- Joins one prosthetic finger to a steel anchor in the socket. It must come off with hand tools.
- Datum: knuckle axis; X out from the socket, Y to the back of the hand.
- Anchor: flat face at X = -4.2 above Y = 5.2; below that, a convex arc of R13 about (-17.2, 5.2). Two M2 threads at Y = 8.6, 5.4 mm apart. A hook 4.8 mm wide takes a 2.5 mm pin at (-10.5, -8.8).
- Knuckle: bush 4 mm outside, 10.6 mm long. The finger's fork is 11.1 mm wide inside and swings 95°, where its ledges must land on this part near (-0.9, -8.9).
- Rack link: 5 mm thick, on a 3 mm pin at (-4.4, -7.0).
- Return spring round the knuckle: 9.4 mm across, up to 7.6 mm long. One leg presses upward with its tip, at (-3.4, 5.6).
- Ultimate loads: knuckle 3.9 kN, rack pin 4.1 kN, hook pin 1.7 kN.
- Rinsed, outdoors; 800 a year.

Three pins and a curved seat have to hold their places in a block barely 23 mm high. I mill it from 7075-T6, first from both flanks and then from the front, and anodise it.

It is 10.8 mm wide, to run in the 11.1 mm fork. A window 7.8 mm wide takes the spring, and its roof takes the spring's leg. That leaves cheeks of 1.5 mm at the knuckle, the most heavily pressed place: 3,870 N / (2 x 1.3 x 4 mm) = 370 MPa, against a yield of 503.

Below, a slot 5.2 mm wide admits rack link and hook. The cheeks there are 2.4 mm thick, so the rack pin presses with about 320 MPa. The window steps up to a sill at the rear, to leave wall over that pin's seat.

The screws are countersunk flush in a 3.8 mm bridge. The rounded foot is shaped so that the fork's ledges land flat on it at 95°.

The part in FreeCAD (millimetres):

```python
"""Base."""

import math
import FreeCAD as App
import Part
from FreeCAD import Vector


def turn(degrees):
    return complex(math.cos(math.radians(degrees)), math.sin(math.radians(degrees)))


def angle(p):
    return math.degrees(math.atan2(p.imag, p.real))


def xy(p):
    return Vector(p.real, p.imag, 0)


B1 = 0j  # main link: knuckle
A1, HOOK_PIN = -2.7 - 7.8j, -8.3 - 10.9j
FULL_FLEXION = 95
BIG_PIN, LINK_PIN = 3, 2.5  # ISO 8734 m6; the rack link's pins are the big size, as no smaller bore can be ground
LEAD_IN = 0.25
BIG_SEAT, LINK_SEAT = BIG_PIN - 0.01, LINK_PIN - 0.005
KNUCKLE_BUSH = 4
BUSH_LEAD_IN = 0.2
LINK_HALF, SIDE_PLAY = 2.5, 0.1
SLOT_HALF = LINK_HALF + SIDE_PLAY
M2_CLEAR = 2.2
STOP_GAP = 0.02
WIRE = 0.8
COIL_R = 4.3
BASE_LEG = 4.6
SEAT_TILT = 13
A1_ON_SEAT, HOOK_ON_SEAT = A1 / turn(SEAT_TILT), HOOK_PIN / turn(SEAT_TILT)
SEAT_CENTRE, SEAT_R = -17.2 + 5.2j, 13
SEAT_X = SEAT_CENTRE.real + SEAT_R
BASE_FACE, BASE_TOP, BASE_CORNER, KNUCKLE_R = -0.4, 11.8, 3, 4.4
BASE_HALF, FOOT_HALF, BASE_STEP, WINDOW_HALF = 5.4, 5, -4.8, 3.9
WINDOW_FOOT, WINDOW_SILL, SILL_X = -5.4, -4.6, -2.5  # the window is deepest under the coil, and steps up to a sill over the rack pin's seat
WINDOW_TOP = ((-BASE_LEG + (COIL_R + WIRE / 2) * 1j) / turn(SEAT_TILT)).imag
SCREW_Y = 8.6
SCREW_Z = 2.7
SCREW_HEAD = 3.8
LEDGE, LEDGE_L, FOOT_R = 7.8 + 1.9j, 1.8, 1.5  # flexion stop: a ledge in each side of the fork lands flat on the base's foot


def carried(p, flexion):
    """A point of the main link, seen from the seat."""
    return p * turn(-flexion) / turn(SEAT_TILT)


def belt(*wheels):
    """The outline of a belt run anticlockwise round (centre, radius); a negative radius is a hollow, 0 a corner."""
    ways = [turn(angle(q - p) + math.degrees(math.asin((r - s) / abs(q - p)))) for (p, r), (q, s) in zip(wheels, wheels[1:] + wheels[:1])]
    edges = []
    for k, (centre, r) in enumerate(wheels):
        before, after, (onward, s) = ways[k - 1], ways[k], wheels[(k + 1) % len(wheels)]
        start, end = centre - 1j * r * before, centre - 1j * r * after
        if abs(end - start) > 1e-6:
            sweep = math.copysign((math.copysign(1, r) * angle(after / before)) % 360, r)
            edges.append(Part.Arc(xy(start), xy(centre + (start - centre) * turn(sweep / 2)), xy(end)).toShape())
        edges.append(Part.LineSegment(xy(end), xy(onward - 1j * s * after)).toShape())
    return Part.Face(Part.Wire(edges))


def corner_wheels(*corners):
    """The wheels that round a polygon through (x, y) or (x, y, radius), anticlockwise."""
    points = [complex(c[0], c[1]) for c in corners]
    rings = list(zip(points[-1:] + points[:-1], points, points[1:] + points[:1], [c[2] if len(c) > 2 else 0 for c in corners]))
    if sum((a.conjugate() * p).imag for a, p, _, _ in rings) < 0:
        rings = [(b, p, a, r) for a, p, b, r in rings[::-1]]
    wheels = []
    for a, p, b, r in rings:
        bend = angle((b - p) / (p - a))
        r = math.copysign(r, bend)
        wheels.append((p + 1j * r * turn(angle(p - a) + bend / 2) / math.cos(math.radians(bend / 2)), r))
    return wheels


def rounded_polygon(*corners):
    return belt(*corner_wheels(*corners))


def both_sides(*half):
    """A plan that is symmetric about its first axis, from the corners of one half."""
    return rounded_polygon(*half, *[(c[0], -c[1], *c[2:]) for c in half[::-1]])


def across(face, half):
    """A side view, extruded to both sides of the middle plane."""
    return face.translated(Vector(0, 0, -half)).extrude(Vector(0, 0, 2 * half))


def lengthwise(section, x0, x1):
    """A section (y, z), extruded from x0 to x1."""
    place = App.Placement(Vector(x0, 0, 0), App.Rotation(Vector(1, 1, 1), 120))
    return section.transformed(place.toMatrix()).extrude(Vector(x1 - x0, 0, 0))


def pin_hole(at, d, half, mouth=LEAD_IN):
    """A reamed cross hole with a lead-in at both mouths."""
    r, far = d / 2, half + 0.8
    wide, deep = r + mouth + 0.8, mouth + 0.8
    bore = Part.makeCylinder(r, 2 * (half - mouth), xy(at) + Vector(0, 0, mouth - half))
    low = Part.makeCone(wide, r, deep, xy(at) + Vector(0, 0, -far))
    high = Part.makeCone(r, wide, deep, xy(at) + Vector(0, 0, half - mouth))
    return bore.multiFuse([low, high])


def screw_hole(at, r, head_r, depth):
    """A 90 degree countersunk hole along -X, open above its head."""
    hole = Part.makeCylinder(r, depth, at, Vector(-1, 0, 0))
    sink = Part.makeCone(head_r, 0, head_r, at, Vector(-1, 0, 0))
    access = Part.makeCylinder(head_r, depth, at, Vector(1, 0, 0))
    return hole.multiFuse([sink, access])


def base_outline():
    toe, instep = (carried(LEDGE - STOP_GAP * 1j + p, FULL_FLEXION) for p in (LEDGE_L - FOOT_R * 1j, -1 + 2.2j))
    return belt((complex(BASE_FACE - 0.8, BASE_TOP - 0.8), 0.8), (complex(SEAT_X, BASE_TOP), 0), (SEAT_CENTRE, -SEAT_R), (HOOK_ON_SEAT, 2.4),
                (toe, FOOT_R), (instep, -2.2), (B1, KNUCKLE_R), (complex(BASE_FACE + 2.2, 7.7), -2.2))


def base_front():
    """The base's outline as the screws see it, (y, z)."""
    return both_sides((BASE_TOP, BASE_HALF, BASE_CORNER), (-14, BASE_HALF))


def base_window(foot):
    """The room for the spring, (y, z)."""
    return both_sides((WINDOW_TOP, WINDOW_HALF, 0.8), (foot, WINDOW_HALF, 1.6))


base = across(base_outline(), BASE_HALF)
base = base.common(lengthwise(base_front(), -16, 6))
base = base.cut(lengthwise(base_window(WINDOW_SILL), -16, SILL_X))
base = base.cut(lengthwise(base_window(WINDOW_FOOT), SILL_X, 6)).removeSplitter()
base = base.cut(lengthwise(both_sides((0, SLOT_HALF), (-14, SLOT_HALF)), -16, 6))  # for rack link and hook
for z in (FOOT_HALF, -FOOT_HALF - 2):
    base = base.cut(Part.makeBox(20, 10, 2, Vector(-16, BASE_STEP - 10, z)))
for hole in (pin_hole(B1, KNUCKLE_BUSH, BASE_HALF, BUSH_LEAD_IN), pin_hole(A1_ON_SEAT, BIG_SEAT, FOOT_HALF), pin_hole(HOOK_ON_SEAT, LINK_SEAT, FOOT_HALF)):
    base = base.cut(hole)
for z in (SCREW_Z, -SCREW_Z):
    base = base.cut(screw_hole(Vector(BASE_FACE + 1, SCREW_Y, z), M2_CLEAR / 2, SCREW_HEAD / 2 + 1.2, 7))  # ISO 14581 M2, flush with the face

result = base
Part.show(result)
```
